A quadcopter stands and lands on four of these, one under each arm.

- The datum is the arm's flat underside. The lowest bolt end on the frame hangs 10.5 mm below it and must stay at least 8 mm off the ground.
- The arm is 4 mm carbon laminate with a 3.1 mm hole. An M3 × 8 screw enters from above and is tightened to 0.5 N m.
- A hard landing puts 100 N along the leg.
- The frame must stand level, so all four are equally long.
- The lower end meets dirt, wet grass and stones.
- Keep the mass low, and do not raise the frame more than needed.
- 20,000 a year.

Clearance sets the length: 10.5 + 8 = 18.5 mm is the least, and 20 mm leaves 1.5 mm in hand. The leg is turned from 5 mm 6061-T6 bar and anodised for wet ground.

Only the top is drilled and tapped, so the work is done from one end. The foot stays closed, with about 7 mm of solid metal that keeps dirt out of the thread. The thread is 8 mm deep, and the screw uses 4 mm of it.

The seat is the tight spot. With a 0.1 mm chamfer and the 3.1 mm hole, the ring measures 10.5 mm². A screw pull of about 830 N presses the laminate at 79 MPa, and the landing adds about 9.5 MPa. A larger chamfer would raise that. The foot has no such limit and gets 0.4 mm.

CAD program (build123d, mm):

```python
"""Leg. The foot stands on z = 0; the seat, which meets the arm's flat underside, is at z = 20."""

from math import radians, tan
from build123d import *

M3 = 3
M3_CORE = 2.5
POST_D = 5
LEG_LENGTH = 20
SEAT_CHAMFER, FOOT_CHAMFER = 0.1, 0.4
THREAD_DEPTH, CORE_DEPTH, DRILL_POINT = 8, 12, 118
length = LEG_LENGTH
both_ends = False

tip = CORE_DEPTH + M3_CORE / 2 / tan(radians(DRILL_POINT / 2))
with BuildPart() as post:
    with BuildSketch():
        Circle(POST_D / 2)
    extrude(amount=length)
    chamfer(post.edges().sort_by(Axis.Z)[-1], SEAT_CHAMFER)
    chamfer(post.edges().sort_by(Axis.Z)[0], SEAT_CHAMFER if both_ends else FOOT_CHAMFER)
    with BuildSketch(Plane.XZ):
        Polygon((0, length), (0, length - tip), (M3_CORE / 2, length - CORE_DEPTH), (M3_CORE / 2, length), align=None)
        if both_ends:
            mirror(about=Plane.XZ.offset(-length / 2))
    revolve(axis=Axis.Z, mode=Mode.SUBTRACT)
    with Locations(Plane.XY.offset(length), *[Plane.YX] * both_ends):
        Hole(M3 / 2, THREAD_DEPTH)

result = post.part
```
